Background: a guarded camera drone of 660 g has four propellers hung under its motors. Two of them turn anticlockwise seen from above; this is that one.

- Thrust: 1.6 N in hover at about 17,000 rpm; 9 N at 40,000 rpm, for 0.09 N m at most.
- It runs in a round guard of 95 mm bore. The guard's lower edge is 6.7 mm below the motor's seat.
- Motor seat: flat, 10 mm across, facing down. A 1.48 mm pilot, 3.5 mm long, stands on its axis, with M2 threads 2.5 mm to either side. M2 x 7 screws come from below and may enter the motor by 3.2 mm.
- The hub must lie dead flat on the seat.
- It gets knocked, and is a spare part: 2,000 a year before spares.

Three blades on a 90 mm circle leave 2.5 mm to the guard. Polycarbonate survives knocks, and injection moulding repeats the twisted shape.

The hub is 10 mm across and 4.5 mm high, so the screws enter the motor by 2.5 mm. A 1.55 mm bore centres it. The screws carry the torque, at most 90/5 = 18 N each.

At 40,000 rpm I estimate that each blade pulls with 340 N. The root is therefore 3.4 mm thick and in line with that pull: about 24 MPa with bending, against 62 MPa yield. Further out the blade thins to 1.25 mm. It is widest near 21 mm radius, about 18 mm of chord at 18 degrees. The trailing edge keeps a 0.5 mm land so that the mould fills.

The moulding gate's scar would lift the hub, so it lies in a small well in the seat face. A second well opposite keeps the balance.

CAD program (CadQuery, mm):

```python
"""Propeller CCW."""

import cadquery as cq

SIDES = (1, -1)
PROP_D, HUB_D, HUB_H, PROP_BORE, PROP_HOLE, PROP_SCREW_X = 90, 10, 4.5, 1.55, 2.1, 2.5  # T-mount hub: 1.5 pilot, two M2 at 5 mm
BLADE = [(3, (3.9, -2.1), (-3.9, -3.8), 3.4), (8, (4.6, -1.6), (-5.6, -4.6), 2.7), (14, (5.8, -0.8), (-8.3, -5.7), 1.8), (21, (7, -0.3), (-10.3, -6), 1.35),
         (29, (6.8, -0.3), (-8.7, -5.4), 1.3), (37, (5.9, -0.5), (-6.9, -4.2), 1.25), (45.5, (4.2, -0.9), (-5.8, -3.4), 1.25)]
AIRFOIL = [(0, 0), (0, 1), (0.2, 1.1), (0.85, 1.3), (1, 0)]  # control points: shares of the chord, and of the thickness
BACK_SHARE, BLADE_START = 0.7, 90
BLADE_LAND = 0.5  # the trailing edge is thick enough to fill
PROP_SCREWS = [(s * PROP_SCREW_X, 0) for s in SIDES]
GATE_WELLS, WELL_MOUTH, WELL_D, WELL_DEPTH, WELL_POINT = [(0, s * 2.9) for s in SIDES], 2.4, 2, 0.5, 0.6
HUB_HOLES = [(PROP_BORE, (0, 0)), *[(PROP_HOLE, place) for place in PROP_SCREWS]]


def revolved(points):
    """A half section (radius, height), revolved about z."""
    return cq.Workplane("XZ").polyline(points).close().revolve(360, (0, 0, 0), (0, 1, 0))


def blade_section(r, lead, trail, t, hand):
    """An airfoil with a round nose, and a land at its trailing edge. hand: 1 turns anticlockwise, seen from above."""
    point = lambda share, rise: (hand * (lead[0] + (trail[0] - lead[0]) * share), lead[1] + (trail[1] - lead[1]) * share + rise)
    back, front = [[point(share, side * (BLADE_LAND * share + (t - 0.3 * BLADE_LAND) * fullness)) for share, fullness in AIRFOIL]
                   for side in (BACK_SHARE, BACK_SHARE - 1)]
    return cq.Workplane("YZ", origin=(r, 0, 0)).bezier(back).lineTo(*front[-1]).bezier(front[::-1]).wire().val()


def blade(hand):
    loft = cq.Solid.makeLoft([blade_section(*row, hand) for row in BLADE])
    return cq.Workplane(obj=loft).intersect(cq.Workplane("XY").circle(PROP_D / 2).extrude(10, both=True))


hand = 1

prop = revolved([(0, 0), (HUB_D / 2 - 0.05, 0), (HUB_D / 2, -HUB_H / 2), (HUB_D / 2 - 0.05, -HUB_H), (0, -HUB_H)])

one_blade = blade(hand)
for i in range(3):
    prop = prop.union(one_blade.rotate((0, 0, 0), (0, 0, 1), BLADE_START + i * 120))

for d, (x, y) in HUB_HOLES:
    prop = prop.cut(cq.Workplane(obj=cq.Solid.makeCone(d / 2 + 0.05, d / 2, HUB_H, pnt=cq.Vector(x, y, -HUB_H))))

well = revolved([(0, 0), (WELL_MOUTH / 2, 0), (WELL_D / 2, -WELL_DEPTH), (0, -WELL_DEPTH - WELL_POINT)])
for x, y in GATE_WELLS:
    prop = prop.cut(well.translate((x, y, 0)))

result = prop
```
